Background: in a 10 kV oil transformer, leads join the aluminium high-voltage windings to the tap changer above. This one serves the taps nearest the top of the winding.

All in one vertical plane; millimetres from the mouth of the tap pin's barrel:

- Pin: horizontal barrel, bore 3, 10 deep.
- Winding's tail: an upright aluminium wire 3 thick, its axis 107 to the side and from 217 to 189 below. The lead is welded alongside it, on the side toward the pin. Under the lead's foot the tail bends toward that same side, on a radius of 6, and enters the winding: on three of the six directly below the 217, on the others 9 lower.
- Cleat: an upright notch 8 wide, its axis 104 to the side, from 55 to 43 below.
- The tap changer's height is set at assembly, up to 6 either way, before welding.
- Between weld and pin the lead wears a paper tube, 8 outside and 3 inside.
- Current: 3.64 A.
- Six per transformer, 1,200 a year.

The lead is a bent piece of 3 mm wire in electrical aluminium. The winding is aluminium too, so the two can be welded directly. At 3.64 A the wire carries 3.64 / 7.07 = 0.5 A/mm², and it fills both the pin's barrel and the paper tube.

From the winding it rises straight through the cleat's notch, turns inward 25 mm below the pin, steps up to the pin's height and enters the barrel. The first bend starts 8 mm above the cleat, so the wire lies straight in its notch.

All three bends have a 10 mm radius at the wire's middle, which leaves 6 mm on the inside of the paper tube. The last 20 mm are straight: 10 mm go into the barrel and 10 mm stay in front of it for the crimping tool.

The foot ends 6 mm above the lower end of the tail's upright part, and runs beside the tail for 22 mm. If the tap changer hangs 6 mm lower, the foot comes down just to where three of the tails begin to bend, and the lap is 28 mm; a foot 6 mm longer would strike those bends, and would have to be trimmed before welding. If the changer hangs 6 mm higher, 16 mm of lap remain: a seam only 1 mm thick then has 16 mm², over twice the wire's 7.07.

CAD program (CadQuery, mm):

```python
"""Tap lead.

x = 0 is the middle of the tank and z = 0 the top of its floor; the mouth of the pin's barrel is at x = -49, z = 655.94, and the winding's tail lies toward -x.
"""

import cadquery as cq

IN = 25.4
PL8 = 7.94
BEARER_W = 4 * IN
TUB_H, WALL_H, COLLAR_H = 115, 730, 50
GASKET_SET = 5
RIM_Z = TUB_H + WALL_H + COLLAR_H
COVER_Z = RIM_Z + PL8 + GASKET_SET
TAIL_BEND = 6
COIL_H = 265
END_COLLAR_H = 20
HV_H = COIL_H - 2 * END_COLLAR_H
RING_T = 12
BLOCK_H = 30
PRESS_Z = COIL_H / 2 + RING_T + BLOCK_H  # clamp faces, from the coils' middle
FOOT_H = 40
FOOT_Z = 8.8
COIL_Z = FOOT_Z + FOOT_H + BEARER_W + PRESS_Z
CLAMP_TOP = COIL_Z + PRESS_Z + BEARER_W
CLEAT_X = -157
TAP_LEAD_D, PAPER_LEAD_D, TAP_LEAD_BEND = 3, 8, 10  # wire in a crepe paper tube; its bare end is lapped and welded
LEADS_X, LEADS_Z = CLEAT_X + PAPER_LEAD_D / 2, CLAMP_TOP + 30  # where the HV leads rise, and how high
HV_END_Z = HV_H / 2 - 4
TAP_X, TAP_DROP = -25, 252  # all that is live stays under the coldest oil level
TAP_PIN_TAIL = -24
TAP_PLAY = 6  # the tap changer may hang so far lower, and the foot still clears the tail's bend
BARREL_L = 10

# From the coil's tail, through the cleat and into a tap pin
foot, z, pin, r = COIL_Z + HV_END_Z + TAIL_BEND + TAP_PLAY, COVER_Z - TAP_DROP, TAP_X + TAP_PIN_TAIL, TAP_LEAD_BEND
riser_x = pin - 20

path = (
    cq.Workplane("XZ")
    .moveTo(LEADS_X, foot)
    .lineTo(LEADS_X, LEADS_Z - r)
    .tangentArcPoint((LEADS_X + r, LEADS_Z), relative=False)
    .lineTo(riser_x - r, LEADS_Z)
    .tangentArcPoint((riser_x, LEADS_Z + r), relative=False)
    .lineTo(riser_x, z - r)
    .tangentArcPoint((riser_x + r, z), relative=False)
    .lineTo(pin + BARREL_L, z)
)

result = cq.Workplane("XY", origin=(LEADS_X, 0, foot)).circle(TAP_LEAD_D / 2).sweep(path)
```
